- Purpose: hangs a lifting carriage on two springs, so that it can move 40 mm up or down from its drive nut.
- Datum: ball-screw axis at the block's mid-height; y to the rear.
- The carriage plate's flat face is at y = -24; screws come through it from the front.
- Two 12 mm rods stand at x = ±34, y = 0. The block slides on them in dry bushes, 14 outside and 12 long.
- A 29 mm spring round each rod pushes up from below: 333 N at rest, 391 N at the lowest position.
- Each rod has a groove at z = 0 for the ball of an M8 x 16 spring plunger, which must be adjustable from the front.
- The 20 mm ball screw passes through without touching.
- Room: guide rails begin at x = ±50.5. Behind y = 16 only a recess 80 wide is free, to y = 26.
- Greasy, enclosed space. 100 a year.

The block must hold bushes, plungers and carriage screws in true relation, so it is milled from 6061-T6 plate and its two bores are reamed through in line.

It is 96 wide, 48 deep and 40 high. The height follows from the bores: a 12 mm bush at each end leaves 16 mm between them, where the M8 plunger enters at mid-height. The plunger threads run right through into the bores, so the balls can reach the grooves. The plungers are set before the carriage plate goes on; it has no holes over them, so to set them again it must come off. That misses the need to adjust them from the front. The block can stay as it is, but the plate must get two 6 mm holes, at x = ±34 and z = 0 of the block, for the plungers' 4 mm key. Once the slot strips and the shoulder bracket are fitted in front of these holes, they must come off first, but the plate stays on.

The width leaves 2.5 mm to each rail. The rear corners are cut off by 18 mm; at y = 16 the block is then 76 wide, 2 mm clear of the recess on each side. A 24 mm hole gives the ball screw 2 mm all round.

Four M6 threads in the front face, at x = ±22 and z = ±7, draw the block against the carriage plate. They carry up to 2 x 391 = 782 N in shear, mostly by friction in the joint.

CAD program (CadQuery, mm):

```python
"""Float block. Bolted to the carriage plate; it stands on the springs, and slides on their rods."""

import cadquery as cq

SIDES = (-1, 1)
SCREW_D = 20
NUT_BLOCK = (96, 48, 20)
NUT_CORNER = 18
FLOAT_X = 34
FLOAT_H = 40
FLOAT_SCREW = (22, 7)
FLOAT_BUSH = (14, 12)
PLUNGER_M = 8

FLOAT_RODS = [(s * FLOAT_X, 0) for s in SIDES]


def float_outline(play, z=0.0):
    """Between the rails, with its back corners cut off for the mast's recess; play is its distance from the carriage plate."""
    w, d = NUT_BLOCK[0] / 2, NUT_BLOCK[1] / 2
    half = [(w, play - d), (w, d - NUT_CORNER), (w - NUT_CORNER, d)]
    return cq.Workplane("XY", origin=(0, 0, z)).polyline(half + [(-x, y) for x, y in half[::-1]]).close()


slider = float_outline(0, -FLOAT_H / 2).extrude(FLOAT_H).edges("|Z").fillet(3)

# screw clearance and bushes
slider = (
    slider.faces(">Z").workplane(origin=(0, 0, 0))
    .hole(SCREW_D + 4)
    .pushPoints(FLOAT_RODS).hole(FLOAT_BUSH[0])
)

# plate: M6, 12 deep, in 5 mm tapping holes; plungers: tapped through into the bushes
slider = (
    slider.faces("<Y").workplane(origin=(0, 0, 0))
    .rarray(2 * FLOAT_SCREW[0], 2 * FLOAT_SCREW[1], 2, 2).hole(5, 14.5)
    .rarray(2 * FLOAT_SCREW[0], 2 * FLOAT_SCREW[1], 2, 2).hole(6, 12)
    .pushPoints(FLOAT_RODS).hole(PLUNGER_M, 19)
)

result = slider
```
